An air cylinder's bore is closed at each end by a collar that also guides and seals a 20 mm rod. Take the face that bears on the retaining snap ring as zero, inward positive: the barrel is 52 mm wide to 1.7 mm, then narrows by a 30° cone to 50 mm, and a 3 mm air hole opens between 7.5 and 10.5 mm. The piston lands at 9 mm on a flat 37 mm across, and nothing may stand out beyond -5.5 mm. The collar holds a bronze bushing 20 x 32 x 5.5 mm, pressed in with about 2 kN, outside it a rod seal 20 x 28 x 6 mm whose nose needs a 23.5 mm opening, and a 1.8 mm cord O-ring against the barrel. Proof pressure, 1.5 MPa, loads it with 2,474 N; 12,000 are needed a year.

The stepped outer face needs no more than casting accuracy, so the collar is die cast in A380 and that face stays as cast, its hub drafted 3°. Everything that must run true is turned in one holding. Turning opens pores, so resin impregnation follows.

The hub is 34 mm across and 5 mm high, which keeps it 0.5 mm inside the limit and leaves about 2.8 mm of wall round the seal. A 2 mm lip retains the seal. Its pocket narrows from 29 to 28 mm at 30°, so the seal's lip isn't cut on entry.

The bushing's seat is 5.7 mm deep. The bushing ends 0.2 mm below the landing face, and the piston never strikes it. The O-ring groove, 47.2 mm across, leaves 1.4 mm for a 1.8 mm cord: 22% squeeze. The rim stands back 1 mm from the landing face, to let air in from the hole.

The part in build123d (millimetres):

```python
"""Collar."""

import math
from build123d import *

BORE = 50
LEAD_IN = 30  # degrees, wherever a seal is pushed in or on
LEAD_IN_SLOPE = 2 * math.tan(math.radians(LEAD_IN))  # on the diameter
COLLAR_L = 9
COLLAR_PLAY = 0.05  # its lands centre it in the bore
LAND_D = BORE - COLLAR_PLAY
FLANGE_D = 51.7  # clear of the seat
FLANGE_T = 1.7  # 0.26 short of the cone, so that the snap ring always enters its groove
TAPER_END = FLANGE_T + (FLANGE_D - LAND_D) / LEAD_IN_SLOPE
HUB_D = 34
HUB_H = 5
HUB_DRAFT = 3
HUB_R = 1.2
HUB_BORE = 23.5
HUB_LIP = 2  # retains the rod seal
DISH_D = 42.3
DISH_DEPTH = 0.5
RELIEF = 1  # collar and piston stand back at their rims, to let the air in
PAD_D = 40  # the piston lands here
GASKET_AT = 3.6
GASKET_GROOVE_D = 47.2  # stretches the O-ring by 2% and squeezes it by 22%
GASKET_GROOVE_W = 2.4
SEAL_MOUTH_D = 29  # a lead-in from here eases the rod seal's outer lip into its pocket
CAST_R = 0.8  # inside corners of the casting
CHAMFER = 0.5  # lead-ins
BUSH_OD = 32  # the seat is H7; its floor, a ring 1.5 wide, stops the press, and the bushing's 0.3 chamfer leaves 1.2 of it bearing
BUSH_SEAT_L = 5.7  # the piston lands on the collar, never on the bushing
ROD_SEAL_OD = 28


def half_section(*corners):
    """A face to revolve about z, from (diameter, z) corners."""
    with BuildSketch(Plane.XZ, mode=Mode.PRIVATE) as section:
        with BuildLine():
            Polyline(*[(d / 2, z) for d, z in corners], close=True)
        make_face()
    return section.sketch


def collar_outer_face():
    """(diameter, z) corners of the collar's cast outer face: hub, dish and the land for the snap ring."""
    hub_top = HUB_D - 2 * (HUB_H + DISH_DEPTH) * math.tan(math.radians(HUB_DRAFT))
    return [(hub_top, -HUB_H), (HUB_D, DISH_DEPTH), (DISH_D - DISH_DEPTH, DISH_DEPTH), (DISH_D, 0)]


def hub_edges(part):
    """The hub's rim and its root, which are rounded."""
    circles = part.edges().filter_by(GeomType.CIRCLE)
    return [[e for e in circles if abs(e.radius - d / 2) + abs(e.arc_center.Z - z) < 0.01] for d, z in collar_outer_face()[:2]]


def collar_bore():
    """(diameter, z) corners of the collar's bore: the bushing's seat and shoulder, the rod seal's lead-in and pocket, and the hub's lip."""
    seat, heel = COLLAR_L - BUSH_SEAT_L, HUB_LIP - HUB_H
    lead_in = (SEAL_MOUTH_D - ROD_SEAL_OD) / LEAD_IN_SLOPE
    return [(BUSH_OD + 2 * CHAMFER, COLLAR_L), (BUSH_OD, COLLAR_L - CHAMFER), (BUSH_OD, seat),
            (SEAL_MOUTH_D, seat), (ROD_SEAL_OD, seat - lead_in), (ROD_SEAL_OD, heel), (HUB_BORE, heel)]


rim = COLLAR_L - RELIEF
outline = half_section(
    (HUB_BORE, -HUB_H), *collar_outer_face(), (FLANGE_D, 0), (FLANGE_D, FLANGE_T), (LAND_D, TAPER_END),
    (LAND_D, GASKET_AT), (GASKET_GROOVE_D, GASKET_AT), (GASKET_GROOVE_D, GASKET_AT + GASKET_GROOVE_W), (LAND_D, GASKET_AT + GASKET_GROOVE_W),
    (LAND_D, rim - CHAMFER), (LAND_D - 2 * CHAMFER, rim), (PAD_D + 2 * RELIEF, rim), (PAD_D, COLLAR_L), *collar_bore())
with BuildPart() as collar:
    revolve(outline, Axis.Z)
    for edges, radius in zip(hub_edges(collar), (HUB_R, CAST_R)):
        fillet(edges, radius)

result = collar.part
```
